The head of a follower robot is a flattened ball in two halves. This is the upper one. It closes the electronics in, carries a tinted visor and lets the head sense a tap.

Datum: the head's centre, on the joint between the halves; x ahead, z up, in mm.
- Lower half: rim 132 across. Two screw columns end at z 17.5, at x -27, y ±24.
- Neck tube: 18 across, entering from behind on the x axis. Two thin leads run in along its top, below z 12.5.
- Neck cover: surrounds tube and leads, ends less than 1 mm from the head's back and shields their entry from rain.
- Visor: covers the front, 1.2 off this part. Two posts, 6.2 across, reach down to z 37 at x 30, y ±24, and are screwed from inside.
- Touch electrode: a 30 mm foil on the outside at x 12, with a lead to the inside.
- Height over the joint: 60 at most.
- Taps, knocks and rain; painted; 1,000 a year.

Knocks on a painted shell call for a tough plastic, and PC-ABS moulds well at 2.4 mm. The mould opens straight up.

A half ball has no draft at its rim. The ball's centre is therefore sunk 1.5 mm below the joint, which gives the edge about 1.7 degrees. The crown stands 56.5 mm high.

Two wells of 6.6 mm, open upward, take the visor's posts. Their floors at z 37 have holes for screws from inside, so none shows. At the rear, two bosses of 7.1 mm reach down onto the lower half's columns and take the screws from below.

A half-round notch of 18.9 mm clears the neck tube, and a 4 mm wide way above it passes the leads. The foil's lead goes through a 10 mm hole under the visor. The mould is fed there too, where the mark is hidden.

The rim meets the lower half flat on flat, with no lip, and bare it would let rain creep in at the joint. A 1.5 mm bead of neutral silicone is therefore laid along the rim when the head is closed. It is of the alkoxy kind, since the oxime kind can craze polycarbonate. What squeezes out is wiped off, and to open the head again the bead is cut with a blade.

Where the bosses and wells meet the inside of the crown, a knock could start a crack in a sharp corner. These corners have rounds of 0.6 mm.

The part in build123d (millimetres):

```python
"""Head skull."""

import math
from build123d import *

head_run = 221
rib_draft = 0.6
m3_clear = 3.2
spine_d = 18
halt_way = (4, 12.5)
head_r, head_high = 66, 56.5
head_sink = 1.5  # draft at the rims
head_wall = 2.4
shell_round = 0.6  # inside corners at bosses and wells
skull_screws, skull_z = [(-27, -24), (-27, 24)], 18
visor_screws, visor_z = [(30, -24), (30, 24)], 37
foil_x = 12
foil_way = 10
UP, DOWN, LEFT, RIGHT, AHEAD, BACK = (Vector(v) for v in ((0, 0, 1), (0, 0, -1), (0, 1, 0), (0, -1, 0), (1, 0, 0), (-1, 0, 0)))
CUT = Mode.SUBTRACT


def tan(degrees):
    return math.tan(math.radians(degrees))


def outline(corners, grow=0.0):
    """A closed wire of lines and arcs through corners (a, b, radius), moved outward by grow."""
    points = [Vector(*tuple(c)[:2]) for c in corners]
    hand = math.copysign(1, sum(a.cross(b).Z for a, b in zip(points, points[1:] + points[:1])))
    stops = []
    for k, (p, c) in enumerate(zip(points, map(tuple, corners))):
        u, v = (p - points[k - 1]).normalized(), (points[(k + 1) % len(points)] - p).normalized()
        turn = math.atan2(u.cross(v).Z, u.dot(v))
        p = p + Vector(u.Y + v.Y, -u.X - v.X) * (hand * grow / (1 + u.dot(v)))
        r = c[2] + grow * hand * math.copysign(1, turn) if len(c) > 2 and c[2] else 0
        run = r * abs(math.tan(turn / 2))
        stops.append((p - u * run, p + (v - u).normalized() * r * (1 / math.cos(turn / 2) - 1), p + v * run) if r > 0 else (p,))
    edges = []
    for a, b in zip(stops, stops[1:] + stops[:1]):
        edges += [Edge.make_three_point_arc(*a)] if len(a) > 1 else []
        edges += [Edge.make_line(a[-1], b[0])] if (a[-1] - b[0]).length > 1e-6 else []
    return Wire(edges)


def oblong(x0, x1, y0, y1, r=0):
    return [(x0, y0, r), (x1, y0, r), (x1, y1, r), (x0, y1, r)]


def drafted(corners, z0, z1, level, angle, grow=0.0):
    """A prism from z0 to z1 that has the outline at level and narrows upward by angle."""
    return Solid.make_loft([outline(corners, grow + (level - z) * tan(angle)).moved(Location((0, 0, z))) for z in (z0, z1)], ruled=True)


def rod(d, at, along, length, taper=0.0):
    """A pin or hole of diameter d at its start, widening by taper degrees a side."""
    plane = Plane(Vector(at), z_dir=Vector(along))
    return Solid.make_cone(d / 2, d / 2 + length * tan(taper), length, plane) if taper else Solid.make_cylinder(d / 2, length, plane)


def ovoid(r, high, z=0.0):
    """A flattened ball about Z."""
    arc = Edge.make_bezier((0, 0, -high), (2 * r, 0, -high), (2 * r, 0, high), (0, 0, high), weights=[3, 1, 1, 3])  # half an ellipse
    return Solid.revolve(Face(Wire([arc, Edge.make_line(arc @ 1, arc @ 0)])), 360, Axis.Z).moved(Location((0, 0, z), (0, 0, 90)))  # turns the seam clear of bosses and wells


def beyond(plane, size=700.0):
    """All that lies on the plane's +z side."""
    return Solid.make_box(2 * size, 2 * size, size, Plane(plane.from_local_coords((-size, -size, 0)), plane.x_dir, plane.z_dir))


def halt_lead_way():
    """The way for the two leads along the top of the neck tube; it widens downward, for draft."""
    return drafted(oblong(-head_run, -50, -halt_way[0] / 2, halt_way[0] / 2), 1, halt_way[1], halt_way[1], 2)


def crown(s, grow=0.0):
    """The ball of the upper (1) or lower (-1) half; its centre lies past the rim, for draft."""
    return ovoid(head_r + grow, head_high + head_sink + grow, -s * head_sink)


def skull_wells(grow=0.0):
    return [rod(6.6 + 2 * grow, (x, y, visor_z - grow), UP, 30, 1) for x, y in visor_screws]


with BuildPart() as room:
    add(crown(1, -head_wall))
    add([*skull_wells(2), *(rod(7.1, (x, y, skull_z - 0.5), UP, 40, rib_draft) for x, y in skull_screws)], mode=CUT)
    fillet([e for e in room.edges() if min((e @ 0).Z, (e @ 1).Z) > visor_z], shell_round)  # where bosses and wells meet the crown
with BuildPart() as skull:
    add(crown(1))
    add([beyond(-Plane.XY), rod(spine_d + 0.9, (-50, 0, -0.3), BACK, 30), halt_lead_way()], mode=CUT)  # the flat rim is sealed with silicone
    add(room.part, mode=CUT)
    add([*skull_wells(), *(rod(m3_clear, (x, y, visor_z + 1), DOWN, 4) for x, y in visor_screws), *(rod(2.9, (x, y, skull_z - 1), UP, 26, -rib_draft) for x, y in skull_screws)], mode=CUT)
    add(rod(foil_way, (foil_x, 0, 60), DOWN, 12, 2), mode=CUT)  # way for the touch lead

result = skull.part
```
